- Side member of a cantilevered arm, with a lifting head hung on its outer side.
- Datum: inner face, lower edge, front of the root block. F forward, B back, H height.
- Root: M4 at B26 and B70, 4 mm dowels at B16 and B79, all H5. Nose: M3 at F357, H5 and H31.
- Lift guide: four M3 at F174 and F196, H9 and H28, driven from inside; its ledge rests at H40. Lift axis 9.5 mm outside the datum, with 4 mm kept free towards the beam.
- Hanging mass 1.2 kg, centred 12 mm outside; its tips reach 400 mm below and should stray under 0.2 mm.
- Inside, a carriage runs 1 mm from the datum face, up to H36. Its 12 mm post rises higher, 21.5 mm inward.
- A motor bridge rests at H40: M3 at B40 and B94, 6.5 mm inward.
- Yearly: 150.

Twist matters more than bending here, because the head hangs beside the beam and its tips magnify any lean.

The torque is 12 N × 9.5 mm = 114 N mm, at F185 between root and nose. With a 5 mm web, 40 mm high, the lean is about 0.0002 rad, or 0.09 mm at the tips. A 3 mm web would give about 0.35 mm, over the limit. The 5 mm web still leaves 4.5 mm to the lift axis.

A flange 3 mm thick reaches 15 mm inward at the top. It carries the motor bridge's threads, passes 1 mm above the carriage and stops 0.5 mm short of the post.

I saw flat bar of 6063-T6 to 463 mm, rout it to this angle and paint it. An equal-walled stock angle would not give a thick web with a thin flange. The lift guide's screws are countersunk, so that the carriage clears them.

CAD program (CadQuery, mm):

```python
"""Right beam. The brief's datum lies at x = 21.5, y = -30, z = 498; x runs outward, y back and z up."""

import cadquery as cq

BOTH = (-1, 1)
CLEAR = {2.5: 2.9, 3: 3.4, 4: 4.5, 5: 5.5, 6: 6.6, 8: 9}
SINK_RATIO = 2.24  # ISO 10642 head over thread
SLIP = 0.02  # a hole is so much wider than the dowel that slides into it
RACK_Y = -223
CHAMBER_OFFSET = 8
ARM_Z0 = 498
ARM_H = 40
ARM_Z1 = ARM_Z0 + ARM_H
BEAM_RIGHT, ANGLE_W, ANGLE_T, WEB_T = 21.5, 20, 3, 5  # inner face of the beam, then its section
SLOT_HALF = BEAM_RIGHT + WEB_T - ANGLE_W
ROOT_DOWEL = (4, 10)
NOSE_Y0 = -394
ARM_END = 69
ROOT_SCREW_YS, ROOT_DOWEL_YS = (-4, 40), (-14, 49)
Y_BUFFER_Z = 503
LIFT_Y = RACK_Y + CHAMBER_OFFSET

RIGHT_SCREWS = [(y, Y_BUFFER_Z) for y in ROOT_SCREW_YS]
ROOT_DOWELS = [(y, Y_BUFFER_Z) for y in ROOT_DOWEL_YS]
NOSE_RIGHT_SCREWS = [(NOSE_Y0 + 7, z) for z in (Y_BUFFER_Z, 529)]
BRIDGE_SCREWS = [(15, y) for y in (10, ARM_END - 5)]
LIFT_BLOCK_SCREWS = [(side * 11, z) for side in BOTH for z in (507, 526)]

outer_face = cq.Workplane("YZ", origin=(BEAM_RIGHT + WEB_T, 0, 0))
inner_face = cq.Workplane(cq.Plane(origin=(BEAM_RIGHT, LIFT_Y, 0), xDir=(0, -1, 0), normal=(-1, 0, 0)))
top_face = cq.Workplane("XY", origin=(0, 0, ARM_Z1))

beam = (
    cq.Workplane("XZ", origin=(0, ARM_END, 0))
    .polyline([
        (BEAM_RIGHT, ARM_Z0),
        (BEAM_RIGHT + WEB_T, ARM_Z0),
        (BEAM_RIGHT + WEB_T, ARM_Z1),
        (SLOT_HALF, ARM_Z1),
        (SLOT_HALF, ARM_Z1 - ANGLE_T),
        (BEAM_RIGHT, ARM_Z1 - ANGLE_T),
    ])
    .close()
    .extrude(ARM_END - NOSE_Y0)
)
beam = beam.copyWorkplane(outer_face).pushPoints(RIGHT_SCREWS).hole(CLEAR[4], WEB_T)
# Holes that slide over the dowels of the neighbouring part.
beam = beam.copyWorkplane(outer_face).pushPoints(ROOT_DOWELS).hole(ROOT_DOWEL[0] + SLIP, WEB_T)
beam = beam.copyWorkplane(outer_face).pushPoints(NOSE_RIGHT_SCREWS).hole(CLEAR[3], WEB_T)
beam = beam.copyWorkplane(inner_face).pushPoints(LIFT_BLOCK_SCREWS).cskHole(CLEAR[3], SINK_RATIO * 3, 90, WEB_T)
beam = beam.copyWorkplane(top_face).pushPoints(BRIDGE_SCREWS).hole(3, ANGLE_T)

result = beam
```
